This is the moving base of a backgauge column. It rides on four size 25 rail carriages and carries the column on top.

From its centre, the carriages sit 75 mm left and right and 52 mm front and rear. Each is 84 long and 48 wide, with four M6 threads on a 35 mm square. The column's foot is 20 mm thick and 210 wide, across the middle, with four M10 threads at 42 and 90 mm either side. A 12 mm cheek braces the column on each side, behind it, and must be fixed to your part as well.

Sheet pushes back with up to 1,350 N, 540 mm above the drive screw, which makes a tipping moment of 730 N m. Rubber buffers stand 790 mm apart along the travel, and we need at least 550 mm of stroke. 120 a year.

The four carriages span 188 mm along the travel, so I make the plate 190 long. That supports each carriage fully and leaves a 600 mm stroke between the buffers. It is 210 wide, flush with the column, so the cheeks lie flat against both.

It is 20 mm aluminium tooling plate: flat as bought, so the carriages seat without milling, and light for a moving part. The outline is laser-cut, with 1 mm left on each side edge. Those two edges are then milled to the 210 mm width, because a laser leaves a cut this thick too rough and slanted for the cheeks to lie flat. The holes are drilled in a jig.

The column's screws all lie on one line and would resist tipping poorly. The cheeks do that work, so each side edge has three M8 threads, 18, 52 and 82 mm behind the middle. Those places fall between the carriage screws, which come at 34.5 and 69.5, so the holes don't meet. The 20 mm thickness leaves 6 mm of metal above and below each M8 thread.

CAD program (CadQuery, mm):

```python
"""Saddle. x and y start at the plate's centre, y toward the rear; z starts at the floor, and the plate lies from 400 to 420."""

import math
import cadquery as cq

PITCH = {8: 1.25}
TAP_DRILL = {8: 6.8}
CLEARANCE = {6: 6.6, 10: 11}  # ISO 273, medium


def row(count, pitch):
    """Evenly spaced positions, centred on zero."""
    return [(k - (count - 1) / 2) * pitch for k in range(count)]


RAIL_STACK = 40
CARRIAGE = (84, 48, 58, 35)
BEAM_Z = (180, 300)
PLATE_T = 20
RAIL_X = 75
TOWER_Z = BEAM_Z[1] + RAIL_STACK
X_RAIL_Z = TOWER_Z + PLATE_T
SADDLE_Z = X_RAIL_Z + RAIL_STACK
SADDLE_W = 210
SADDLE_L = 190
SADDLE_SPREAD = 104
COLUMN_BOLTS = [(x, 0) for x in (-90, -42, 42, 90)]
COLUMN_CHEEK_T = 12  # two cheeks brace the column against the sheet's push
CHEEK_TO_SADDLE = [(y, 0) for y in (18, 52, 82)]
CHEEK_BOLT_D, CHEEK_BOLT_LENGTH = 8, 25


def thread_depth(d, length, grip):
    return math.ceil(length - grip + 1.5 * PITCH[d])


X_SLIDERS = [(x, y) for x in row(2, 2 * RAIL_X) for y in row(2, SADDLE_SPREAD)]

# The four screws of each carriage, through a plate on its top.
carriage_screws = [(x + dx, y + dy) for x, y in X_SLIDERS for dx in row(2, CARRIAGE[3]) for dy in row(2, CARRIAGE[3])]

saddle = (
    cq.Workplane("XY", origin=(0, 0, SADDLE_Z))
    .box(SADDLE_W, SADDLE_L, PLATE_T, centered=(True, True, False))
    .edges("|Z")
    .fillet(4)
    .faces(">Z")
    .workplane(origin=(0, 0, 0))
    .pushPoints(carriage_screws)
    .hole(CLEARANCE[6])
    .faces(">Z")
    .workplane(origin=(0, 0, 0))
    .pushPoints(COLUMN_BOLTS)
    .hole(CLEARANCE[10])
)

# Tapped holes for the cheeks, blind with the core drilled on.
thread = thread_depth(CHEEK_BOLT_D, CHEEK_BOLT_LENGTH, COLUMN_CHEEK_T)
core = thread + 2 * PITCH[CHEEK_BOLT_D]
for side in (1, -1):
    mouths = cq.Workplane("YZ", origin=(side * SADDLE_W / 2, 0, SADDLE_Z + PLATE_T / 2)).pushPoints(CHEEK_TO_SADDLE)
    saddle = saddle.cut(mouths.circle(CHEEK_BOLT_D / 2).extrude(-side * thread, combine=False))
    mouths = cq.Workplane("YZ", origin=(side * SADDLE_W / 2, 0, SADDLE_Z + PLATE_T / 2)).pushPoints(CHEEK_TO_SADDLE)
    saddle = saddle.cut(mouths.circle(TAP_DRILL[CHEEK_BOLT_D] / 2).extrude(-side * core, combine=False))

result = saddle
```
